One bracket holds the starboard drive thruster of an inspection ROV beside the hull's rear closure, in salt water, 60 a year. Take the closure's axis as datum, with y = 0 at two radial M4 threads 15° above and below the horizontal: the closure is a cylinder of 76.5 mm radius to y 11, then curves in on a 195 mm arc to y 77, and a horizontal M4 thread at y 83.5 also clamps the tail's shell, whose seat has a radius of 60.5 and lies in a 9 mm slot, open toward the bow. The thruster's pad faces inboard at x 95, centred at y 34, z 6, with four M3 inserts on a 19 mm square; its axis is at x 145, its 6 mm cable runs aft at x 88, z 6, and a hand may press it down with 150 N. Two more cables, 6 and 4 mm, pass 30° to 40° below the horizontal and must stay off the propeller, yet come out by hand.

The bracket has to fit a doubly curved closure, reach a flat pad and guide three cables. I print it in PA12 powder, which needs no tool for a shape of one hand.

A saddle 8 mm thick lies on the cylinder, and a bar 26 mm high follows the curve aft to the third screw. The hand load gives 150 × (145 − 76.5) = 10.3 N m at the closure's skin. The two front screws stand 39.6 mm apart, so the upper one would carry about 260 N even without help from the rear screw.

The thruster's screws go in from the inboard side through deep counterbores, with 5 mm of nylon under their heads. The thruster is therefore fitted before the bracket goes on the hull. Its own cable passes through a grommet hole in the block.

The passing cables lie under a sprung hook, 18 mm wide, that tapers from 2.5 to 1.5 mm. Its channel is 7 mm high, but the catch leaves only 3.5 mm, so the cables stay in until a finger lifts the tip.

The model, in FreeCAD:

```python
"""Starboard drive bracket. x runs to port from the closure's axis, so the bracket lies at negative x; y runs aft, and the brief's y = 0 is y = 235 here."""

import math
import FreeCAD as App
import Part
from FreeCAD import Vector

CLEAR = {2: 2.4, 2.5: 2.9, 3: 3.4, 4: 4.5, 5: 5.5, 6: 6.6, 10: 10.2}
HULL_L = 228
SPIGOT_L = 18
CLOSURE_R = 76.5
CLOSURE_Y = HULL_L - SPIGOT_L
SHOULDER_Y, SHOULDER_R, TAIL_Y = 246, 195, 312
RING_LOCK_Y = 318.5
DRIVE_AT = (145, 242, 6)
DUCT_R = 50
PAD_PITCH, PAD_Z, PAD_W = 19, -27, 28  # four M3 on a 19 mm square
TAIL_SEAT_R = 60.5
SADDLE_T = 6
DRIVE_SCREWS = [(75, 235), (105, 235)]
DRIVE_CABLE_X = 88
DRIVE_BAR_X, DRIVE_BAR_Y, DRIVE_BAR_H, DRIVE_BLOCK_Y, DRIVE_TAIL_SEAT = 82, (228, 325), 20, (252, 286), 77
DRIVE_SADDLE_T, DRIVE_SADDLE_ANGLES = 8, (68, 112)
GUIDE_Y, GUIDE_H, GUIDE_GAP, GUIDE_T, GUIDE_ROOT_R = (228, SHOULDER_Y), 7, 3.5, (2.5, 1.5), 2  # a sprung hook keeps the passing cables off the propeller
GUIDE_ANGLES = (110, 130, 131, 134.5)  # the hook's heel, its square catch, and the foot and tip of its lead-in, by which a finger also lifts it
GROMMET_D = 8
GROMMET_HEAD = 11.6
ORIGIN = Vector(0, 0, 0)
X, Y = Vector(1, 0, 0), Vector(0, 1, 0)


def span(x, y, z):
    """A block between the given limits."""
    return Part.makeBox(x[1] - x[0], y[1] - y[0], z[1] - z[0], Vector(x[0], y[0], z[0]))


def radial(angle, y, r):
    """A place on the hull."""
    a = math.radians(angle)
    return Vector(r * math.sin(a), y, r * math.cos(a))


def shoulder(y):
    """The closure's radius at y."""
    return CLOSURE_R - SHOULDER_R + math.sqrt(SHOULDER_R ** 2 - (y - SHOULDER_Y) ** 2)


def seat(d, head, under, over, at, way):
    """A screw's way: its clearance hole under the given place, and room for head and driver over it."""
    hole = Part.makeCylinder(CLEAR[d] / 2, under, at, way * -1)
    return hole.fuse(Part.makeCylinder(head / 2, over, at, way))


def saddle(r, angles, y, thick=SADDLE_T):
    """A shell that lies on the hull between two angles."""
    corners = [Vector(r, y[0], 0), Vector(r + thick, y[0], 0), Vector(r + thick, y[1], 0), Vector(r, y[1], 0)]
    section = Part.Face(Part.makePolygon(corners + corners[:1]))
    section.rotate(ORIGIN, Y, angles[0] - 90)
    return section.revolve(ORIGIN, Y, angles[1] - angles[0])


def closure():
    """The closure's outside, with a slightly flared tail."""
    start, end = Vector(CLOSURE_R, SHOULDER_Y, 0), Vector(shoulder(TAIL_Y), TAIL_Y, 0)
    middle_y = (SHOULDER_Y + TAIL_Y) / 2
    skin = Part.Arc(start, Vector(shoulder(middle_y), middle_y, 0), end).toShape()
    sides = Part.makePolygon([end, Vector(end.x + 0.3, TAIL_Y + 20, 0), Vector(0, TAIL_Y + 20, 0),
                              Vector(0, CLOSURE_Y, 0), Vector(CLOSURE_R, CLOSURE_Y, 0), start])
    return Part.Face(Part.Wire([skin] + sides.Edges)).revolve(ORIGIN, Y, 360)


PAD_GRIP = 5  # bracket under the heads of a thruster's screws


def cable_hook():
    """A sprung arm that runs on round the closure from the end of the drive bracket's saddle, and tapers toward its tip."""
    def at(r, angle):
        return radial(angle, GUIDE_Y[0], r)

    root, (heel, catch, foot, tip) = DRIVE_SADDLE_ANGLES[1], GUIDE_ANGLES
    lip, inner, outer = CLOSURE_R + GUIDE_GAP, CLOSURE_R + GUIDE_H, CLOSURE_R + GUIDE_H + GUIDE_T[0]

    # the root's fillet touches the saddle's end and the arm's inside
    fillet_r = inner - GUIDE_ROOT_R
    fillet_angle = root + math.degrees(math.asin(GUIDE_ROOT_R / fillet_r))
    centre = at(fillet_r, fillet_angle)
    fillet_start = at(math.sqrt(fillet_r ** 2 - GUIDE_ROOT_R ** 2), root)
    fillet_middle = centre + (at(inner, root) - centre).normalize() * GUIDE_ROOT_R
    fillet_end = at(inner, fillet_angle)

    # the arm's outside is an arc of radius outer between tip and heel
    start, end = at(inner + GUIDE_T[1], tip), at(outer, heel)
    chord = end - start
    rise = outer - math.sqrt(outer ** 2 - (chord.Length / 2) ** 2)
    middle = (start + end) * 0.5 + Vector(chord.z, 0, -chord.x).normalize() * rise

    edges = Part.makePolygon([end, at(lip, heel), at(lip, root), fillet_start]).Edges
    edges.append(Part.Arc(fillet_start, fillet_middle, fillet_end).toShape())
    edges.append(Part.Arc(fillet_end, at(inner, (fillet_angle + catch) / 2), at(inner, catch)).toShape())
    edges += Part.makePolygon([at(inner, catch), at(lip, catch), at(lip, foot), at(inner, tip), start]).Edges
    edges.append(Part.Arc(start, middle, end).toShape())
    return Part.Face(Part.Wire(edges)).extrude(Vector(0, GUIDE_Y[1] - GUIDE_Y[0], 0))


def make_port_drive_bracket():
    pad_x, z = DRIVE_AT[0] - DUCT_R, DRIVE_AT[2]
    block_y = sum(DRIVE_BLOCK_Y) / 2
    bar = span((62, DRIVE_BAR_X), DRIVE_BAR_Y, (-DRIVE_BAR_H / 2, DRIVE_BAR_H / 2 + z))
    pad = span((68, pad_x), DRIVE_BLOCK_Y, (z - (PAD_W + 2) / 2, z + (PAD_W + 2) / 2))
    pad = pad.makeFillet(4, [e for e in pad.Edges if e.BoundBox.XLength > 1])
    shell = saddle(CLOSURE_R, DRIVE_SADDLE_ANGLES, (DRIVE_BAR_Y[0], DRIVE_BLOCK_Y[0] + 4), DRIVE_SADDLE_T)
    bracket = bar.multiFuse([pad, shell, cable_hook()]).removeSplitter()

    bracket = bracket.cut(Part.makeCylinder(GROMMET_HEAD / 2 + 0.4, 30, Vector(DRIVE_CABLE_X, DRIVE_BLOCK_Y[0], z), Vector(0, -1, 0)))
    bracket = bracket.cut(closure()).removeSplitter()
    bracket = bracket.fuse(Part.makeCylinder(4.3, 8, radial(90, RING_LOCK_Y, TAIL_SEAT_R), X)).removeSplitter()

    bracket = bracket.cut(seat(4, 8, 20, 10, radial(90, RING_LOCK_Y, DRIVE_TAIL_SEAT), X))
    for a, y in DRIVE_SCREWS:
        bracket = bracket.cut(seat(4, 8, SADDLE_T + 1, 20, radial(a, y, CLOSURE_R + SADDLE_T), radial(a, 0, 1)))
    for a in (-1, 1):
        for b in (-1, 1):
            at = Vector(pad_x - PAD_GRIP, DRIVE_AT[1] - PAD_Z + a * PAD_PITCH / 2, z + b * PAD_PITCH / 2)
            bracket = bracket.cut(seat(3, 6.2, PAD_GRIP, 30, at, Vector(-1, 0, 0)))
    bracket = bracket.cut(Part.makeCylinder(GROMMET_D / 2, 40, Vector(DRIVE_CABLE_X, block_y - 20, z), Y))
    return bracket.removeSplitter()


result = make_port_drive_bracket().mirror(ORIGIN, X)
Part.show(result)
```
